Rear end frame of a servo motor, IP65, 6,000 a year. Millimetres; z rearward from the housing joint, x, y from the shaft, y up.

- Housing: bore 118, sides bulging to radius 70, flat top at y 67.5, corners recessed to 46; dowel 3 at (30, 60.5).
- M4 x 165 tie screws at (±56.5, ±38.5), tips at z -143.
- Bearing 40 x 12 at z 2 to 14, then 0.3 shim and 1.75 circlip; 400 N radial, 335 N axial.
- Brake 72 across at z 0: M4 at (±21.9, ±21.9), 12 N m; pilot 39.98 across, reaching in to z 2; leads at radius 31.5, -22.5°.
- Two connector towers, 5.9 x 8.8, to z 6 at radius 42.5, 123° and 300°.
- Encoder spring: M3 at (±29.5, 0), z 21.
- Signal socket: base 25 square at (-22.5, 67.5, 16.5), neck 17, M2.5 on 19.8 square.
- Cover at z 41: M4 at (±38.5, ±56.5), pegs under 7 at (±60.5, -29).

So many bosses, posts and openings in one piece call for pressure die casting. A380 fills the 4.5 mm web and 4.8 mm walls, and machining is kept to seats, joint faces and screw, dowel and socket holes.

The web lies at the front, where the brake screws straight to it. The bearing hub rises from the web to 19 mm, 2 mm below the encoder's spring, and four ribs tie it to the walls. The bearing seat is bored through at 40.02 mm with a circlip groove near its rear. It needs no shoulder, because the brake's pilot enters from the front and stops the outer ring.

The register is turned to 117.96 mm and grooved for an O-ring. The tie screws' length puts their heads at z 22, so they sit in wells 8 mm wide, cored from the rear. Cores from the front hollow the cover-screw bosses and stop short of the threads. Lead and tower openings are cast. The two posts are faced and tapped at 21 mm, and extra metal stands under the socket's screws.

CAD program (CadQuery, mm):

```python
"""Rear shield, with z = 0 at the housing joint. Sizes that end in _AT count from the motor's flange face, 163 further forward."""

from math import cos, radians, sin, tan
import cadquery as cq

HOUSING_AT = 30
SHIELD_AT = 163
COVER_AT = 204
REAR_BEARING_AT = 165
ARM_AT = 184
BULGE_R = 70
SIDE_SLOPE = 11
NOTCH, NOTCH_R = 46, 7  # the corners are recessed for the mounting bolts
LOBE_R = 3
TOP, TOP_HALF, TOP_SHOULDER = 67.5, 36, 60.5
TIE_PLACES = [(sx * 56.5, sy * 38.5) for sx in (1, -1) for sy in (1, -1)]
LOBE_PLACES = [(y, x) for x, y in TIE_PLACES]  # cover screws
DOWEL_PLACE = (30, 60.5)
DOWEL_DEEP = 5.5
DOWEL_TIGHT = 2.99
REGISTER_L, REGISTER_WALL, REGISTER_PLAY = 7, 4, 0.04
GROOVE_W = 2.7
GROOVE_DEEP = 1.5
GROOVE_FROM = 2
STOCK = 0.5
DRAFT, CORE_DRAFT = 1.5, 3
LEAD = 0.5  # lead-in chamfers
FLANGE_W = 138
REAR_BORE = 118
SIGNAL_X, SIGNAL_AT = -22.5, 179.5
LEAD_HOLE = 17
SHIELD_L = COVER_AT - SHIELD_AT
SHIELD_DRAFT, SHIELD_GROWTH = 0.85, 0.6  # the casting widens toward the cover by its draft
PAD_X, PAD_TOP, PAD_FROM, RAMP_SLOPE = 68, -10, 22, 15  # flats low on both sides
SCOOP_Z, SCOOP_R, SCOOP_DEEP = 12.5, 46, 1.2
WEB_T, SHIELD_HUB_R, SHIELD_HUB_H, SHIELD_WALL, TIE_BOSS_R, COVER_BOSS_R = 4.5, 25, 19, 4.8, 6.5, 5.5
TIE_L, TIE_GRIP, HEAD_ROOM = 165, 10, 8
TIE_SEAT = HOUSING_AT - TIE_GRIP + TIE_L - SHIELD_AT
POCKET_D, POCKET_DEEP = 7, 28  # core out the bosses, and end short of the cover screws
BAY_PLACES, BAY_D, BAY_FLOOR = [(60.5, -29), (-60.5, -29)], 7, 13  # core out the flats from within
BRAKE_CIRCLE, POST_X = 62, 29.5
BRAKE_LEAD_R, BRAKE_LEAD_ANGLE, BRAKE_LEAD_HOLE = 31.5, -22.5, 7.5  # behind the brake, which covers it
REAR_BEARING = (17, 40, 12, 24.4)
SHIM_T = 0.3  # picked from 0.1 to 0.6, so that the rear bearing has no end play and the brake keeps its gap
BORE_CLIP = (42.5, 1.75, 1.85)  # DIN 472 40: groove, thickness, groove's width
SEAT_FIT = 0.01
TOWER_R = 42.5
TOWER_WALL = 1.4
SENSOR_TOWER = 123
BRAKE_TOWER = 300
TOWER_PLAY = 0.8
HEADER = (4.5, 6, 9)
BASE_SCREWS = 19.8
THREADS = {2.5: (0.45, 2.05, 2.9), 3: (0.5, 2.5, 3.4), 4: (0.7, 3.3, 4.5)}
COVER_TAP = (4, 8.5, 10.5)
POST_TAP = (3, 7, 9)
SIGNAL_TAP = (2.5, 5.2, 6.3)
DRILL_POINT = 140


def polar(r, angle):
    return r * cos(radians(angle)), r * sin(radians(angle))


def slope(angle):
    return tan(radians(angle))


def figure(corners, plane="XY", z=0):
    """A closed outline through corners (a, b) or (a, b, radius)."""
    points = [cq.Vector(c[0], c[1]) for c in corners]
    steps = []
    for k, corner in enumerate(points):
        r = corners[k][2] if len(corners[k]) > 2 else 0
        if not r:
            steps.append((corner, None, corner))
            continue
        back = (points[k - 1] - corner).normalized()
        ahead = (points[(k + 1) % len(points)] - corner).normalized()
        half = back.getAngle(ahead) / 2
        middle = corner + (back + ahead).normalized() * (r / sin(half) - r)
        steps.append((corner + back * (r / tan(half)), middle, corner + ahead * (r / tan(half))))
    outline = cq.Workplane(plane, origin=(0, 0, z)).moveTo(steps[-1][2].x, steps[-1][2].y)
    for start, middle, end in steps:
        outline = outline.lineTo(start.x, start.y)
        if middle is not None:
            outline = outline.threePointArc((middle.x, middle.y), (end.x, end.y))
    return outline.close()


def turned(corners):
    """A round piece from its half section (r, z)."""
    return figure(corners, "XZ").revolve(360, (0, 0), (0, 1))


def disc(r, z0, z1):
    return cq.Workplane("XY", origin=(0, 0, z0)).circle(r).extrude(z1 - z0)


def copies(piece, places):
    """The piece at each place (x, y) or (x, y, z)."""
    return cq.Workplane("XY").newObject([piece.val().moved(cq.Location(cq.Vector(*p))) for p in places])


def core_pin(d, start, end, angle):
    """A cast hole or boss: d across at z = start, narrowing toward z = end."""
    return turned([(0, start), (d / 2, start), (d / 2 - abs(end - start) * slope(angle), end), (0, end)])


def blind_hole(d, depth, thread=0, thread_depth=0):
    """A drilled hole with its point, going down from the origin; tapped if a thread is given."""
    mouth = [(thread / 2, 0), (thread / 2, -thread_depth), (d / 2, -thread_depth)] if thread else [(d / 2, 0)]
    return turned([(0, 0), *mouth, (d / 2, -depth), (0, -depth - d / 2 / slope(DRILL_POINT / 2))])


def tapped_hole(size, thread_depth, depth):
    return blind_hole(THREADS[size][1], depth, size, thread_depth)


def side_x(y, grow=0):
    """Where the sloping side of the body lies at height y."""
    return (BULGE_R + grow - abs(y) * sin(radians(SIDE_SLOPE))) / cos(radians(SIDE_SLOPE))


def side_y(x, grow=0):
    return (BULGE_R + grow - x * cos(radians(SIDE_SLOPE))) / sin(radians(SIDE_SLOPE))


def body_corners(grow=0, top=TOP):
    """The body's section: bulging sides, recessed corners, a flat top for the connectors and a flat underside."""
    notch, lobe = NOTCH + grow, side_x(NOTCH + grow, grow)
    half = [(TOP_HALF + grow, top, LOBE_R), (notch, TOP_SHOULDER + grow, LOBE_R), (notch, notch, NOTCH_R), (lobe, notch, LOBE_R), (side_x(0, grow), 0, BULGE_R + grow),
            (lobe, -notch, LOBE_R), (notch, -notch, NOTCH_R), (notch, -lobe, LOBE_R), (side_y(TOP + grow, grow), -TOP - grow, NOTCH_R)]
    return half + [(-x, y, r) for x, y, r in reversed(half)]


def register_profile(d, z, way):
    """A centring spigot of diameter d with its O-ring groove, from the joint face at z to its tip."""
    r, root = (d - REGISTER_PLAY) / 2, d / 2 - GROOVE_DEEP
    steps = [(r, 0), (r, GROOVE_FROM), (root, GROOVE_FROM), (root, GROOVE_FROM + GROOVE_W), (r, GROOVE_FROM + GROOVE_W), (r, REGISTER_L - LEAD), (r - LEAD, REGISTER_L)]
    return [(x, z + way * h) for x, h in steps]


def base_screws(x, z):
    return [(x + sx * BASE_SCREWS / 2, z + sz * BASE_SCREWS / 2) for sx in (1, -1) for sz in (1, -1)]


SHIELD_SEAT_R = (REAR_BEARING[1] + 2 * SEAT_FIT) / 2
SHIM_AT = REAR_BEARING_AT + REAR_BEARING[2]
CLIP_AT = SHIM_AT + SHIM_T
BORE_GROOVE = (CLIP_AT + BORE_CLIP[1] - BORE_CLIP[2], CLIP_AT + BORE_CLIP[1])
SHIELD_BORE = [(SHIELD_SEAT_R + LEAD, 0), (SHIELD_SEAT_R, LEAD), (SHIELD_SEAT_R, SHIELD_HUB_H - LEAD), (SHIELD_SEAT_R + LEAD, SHIELD_HUB_H)]
SHIELD_FLOOR_R = REAR_BORE / 2 - REGISTER_WALL
POST_H = ARM_AT - SHIELD_AT
BRAKE_PLACES = [polar(BRAKE_CIRCLE / 2, 45 + 90 * k) for k in range(4)]
BRAKE_LEAD_PLACE = polar(BRAKE_LEAD_R, BRAKE_LEAD_ANGLE)


def tower_outline(z, grow=0):
    """A connector tower, about the middle of its header: a wall behind it and one on each side"""
    back, front, side = HEADER[0] / 2 + TOWER_WALL + grow, HEADER[0] / 2 + grow, HEADER[1] / 2 + TOWER_WALL + grow
    return figure([(x, y, 0.6 + grow) for x, y in ((-back, -side), (front, -side), (front, side), (-back, side))], z=z)


def encoder_room(back):
    """The room in the rear shield, from z = back down to the web: an even wall, with a boss round each screw"""
    grow, corner = SHIELD_GROWTH - SHIELD_WALL, 2 * NOTCH - 2
    top, bottom, side = TOP - SHIELD_WALL, TOP + grow, (side_x(0, grow) - corner * slope(SIDE_SLOPE)) / (1 - slope(SIDE_SLOPE))
    bay = [(TOP_HALF - 2, top), LOBE_PLACES[0], (LOBE_PLACES[0][0], corner - LOBE_PLACES[0][0])]
    half = [*bay, (side, corner - side), (side_x(0, grow), 0, BULGE_R + grow), (side, side - corner), (corner - side, -side), (side_y(bottom, grow), -bottom, NOTCH_R)]
    room = figure(half + [(-c[0], *c[1:]) for c in reversed(half)], z=back).extrude(WEB_T - back, taper=DRAFT)
    for places, r in ((TIE_PLACES, TIE_BOSS_R), (LOBE_PLACES, COVER_BOSS_R)):
        foot_r = r + (back - WEB_T) * slope(DRAFT)
        room = room.cut(copies(core_pin(2 * foot_r, WEB_T, back, DRAFT), places))
    return room


def shield_casting():
    """The rear shield as it leaves the die, parted at its rear face; a slide on each side forms the scoop."""
    front, back, register, seat = -STOCK, SHIELD_L + STOCK, REAR_BORE / 2, SHIELD_SEAT_R
    notch, pad = NOTCH + SHIELD_GROWTH, PAD_X + SHIELD_GROWTH
    ramp = [(pad + 1, PAD_FROM + 1.3 / slope(RAMP_SLOPE)), (pad - 0.3 - (PAD_FROM - front) * slope(RAMP_SLOPE), front), (0, front), (0, back), (pad + 1, back)]
    side_pad = (
        figure([(side_x(notch) - 6, PAD_TOP), (side_x(notch) - 6, -notch), (pad, -notch, LOBE_R), (pad, PAD_TOP)], z=back)
        .extrude(front - back, taper=SHIELD_DRAFT)
        .intersect(figure(ramp, "XZ").extrude(BULGE_R, both=True))
    )
    scoops = (
        cq.Workplane("XZ")
        .pushPoints([(side * (BULGE_R + SCOOP_R - SCOOP_DEEP), SCOOP_Z) for side in (1, -1)])
        .circle(SCOOP_R)
        .extrude(BULGE_R / 2, both=True)
    )
    casting = (
        figure(body_corners(SHIELD_GROWTH, TOP + 1), z=back)
        .extrude(front - back, taper=SHIELD_DRAFT)
        .union(side_pad)
        .union(side_pad.mirror("YZ"))
        .cut(scoops)
    )
    # register, and the encoder's room round the bearing hub
    casting = (
        casting
        .union(turned([(SHIELD_FLOOR_R - 0.7, front), (SHIELD_FLOOR_R - 0.3, -REGISTER_L), (register + 0.3, -REGISTER_L), (register + 0.6, front)]))
        .cut(encoder_room(back))
        .union(turned([(0, front), (SHIELD_HUB_R + 1.5, front), (SHIELD_HUB_R + 1.5, WEB_T), (SHIELD_HUB_R, WEB_T + 1.5), (SHIELD_HUB_R - 0.7, SHIELD_HUB_H, 1), (0, SHIELD_HUB_H)]))
        .cut(core_pin(2 * seat - 0.5, SHIELD_HUB_H, front, 2))
    )
    ribs = (
        cq.Workplane("XY", origin=(0, 0, WEB_T))
        .polarArray((SHIELD_HUB_R + TOP - 3) / 2, 0, 360, 4)
        .rect(TOP - SHIELD_HUB_R + 1, 3.5)
        .extrude(7, taper=CORE_DRAFT)
    )
    signal_places = [(SIGNAL_X + side * BASE_SCREWS / 2, TOP - 5) for side in (1, -1)]
    casting = (
        casting
        .union(ribs)
        .union(copies(core_pin(8.4, WEB_T, POST_H + STOCK, CORE_DRAFT), [(POST_X, 0), (-POST_X, 0)]))
        # metal under the signal connector's screws
        .union(copies(core_pin(7.2, WEB_T, SIGNAL_AT - SHIELD_AT + BASE_SCREWS / 2 + 2.5, DRAFT), signal_places))
        .union(copies(core_pin(7, WEB_T, DOWEL_DEEP + 2.5, CORE_DRAFT), [DOWEL_PLACE]))
    )
    tower = tower_outline(WEB_T, TOWER_PLAY + 0.4).extrude(front - WEB_T, taper=CORE_DRAFT + 1).translate((TOWER_R, 0, 0))
    for angle in (SENSOR_TOWER, BRAKE_TOWER):
        casting = casting.cut(tower.rotate((0, 0, 0), (0, 0, 1), angle))
    return (
        casting
        .cut(copies(core_pin(BRAKE_LEAD_HOLE, WEB_T, front, CORE_DRAFT + 1), [BRAKE_LEAD_PLACE]))
        # the bosses are cored from both ends
        .cut(copies(core_pin(HEAD_ROOM - 0.5, back, TIE_SEAT + STOCK, 2.2), TIE_PLACES))
        .cut(copies(core_pin(THREADS[4][2] - 0.4, front, TIE_SEAT + STOCK, DRAFT), TIE_PLACES))
        .cut(copies(core_pin(BAY_D, back, BAY_FLOOR, 2), BAY_PLACES))
        .cut(copies(core_pin(POCKET_D + 0.6, front, POCKET_DEEP, DRAFT), LOBE_PLACES))
        .cut(copies(core_pin(2.9, back, back - 8.5, CORE_DRAFT), LOBE_PLACES))
    )


register, signal = register_profile(REAR_BORE, 0, -1), SIGNAL_AT - SHIELD_AT
shield = (
    shield_casting()
    .cut(turned([*register, (FLANGE_W, -REGISTER_L), (FLANGE_W, 0)]))
    .cut(turned([(0, -REGISTER_L), (SHIELD_FLOOR_R, -REGISTER_L), (SHIELD_FLOOR_R, 0), *SHIELD_BORE, (0, SHIELD_HUB_H)]))
    .cut(disc(BORE_CLIP[0] / 2, *[z - SHIELD_AT for z in BORE_GROOVE]))
    .cut(disc(FLANGE_W, SHIELD_L, SHIELD_L + 1))
    .cut(disc(POST_X + 6, POST_H, SHIELD_L))
)

# the flat top, with the signal connector's holes
signal_screw = tapped_hole(*SIGNAL_TAP).rotate((0, 0, 0), (1, 0, 0), -90)
shield = (
    shield
    .cut(cq.Workplane("XY").box(FLANGE_W, 2, FLANGE_W, centered=(True, False, True)).translate((0, TOP, SHIELD_L / 2)))
    .cut(cq.Workplane("XZ", origin=(0, TOP, 0)).center(SIGNAL_X, signal).circle(LEAD_HOLE / 2).extrude(TOP / 3))
    .cut(copies(signal_screw, [(x, TOP, z) for x, z in base_screws(SIGNAL_X, signal)]))
)

rear = cq.Workplane("XY", origin=(0, 0, SHIELD_L))
shield = (
    shield
    .copyWorkplane(rear)
    .pushPoints(TIE_PLACES)
    .cboreHole(THREADS[4][2], HEAD_ROOM, SHIELD_L - TIE_SEAT)
    .cut(copies(tapped_hole(*COVER_TAP), [(x, y, SHIELD_L) for x, y in LOBE_PLACES]))
    .copyWorkplane(rear)
    .pushPoints(BRAKE_PLACES)
    .hole(THREADS[4][2])
    .cut(copies(tapped_hole(*POST_TAP), [(POST_X, 0, POST_H), (-POST_X, 0, POST_H)]))
    .cut(copies(blind_hole(DOWEL_TIGHT, DOWEL_DEEP).rotate((0, 0, 0), (1, 0, 0), 180), [DOWEL_PLACE]))
)

result = shield
```
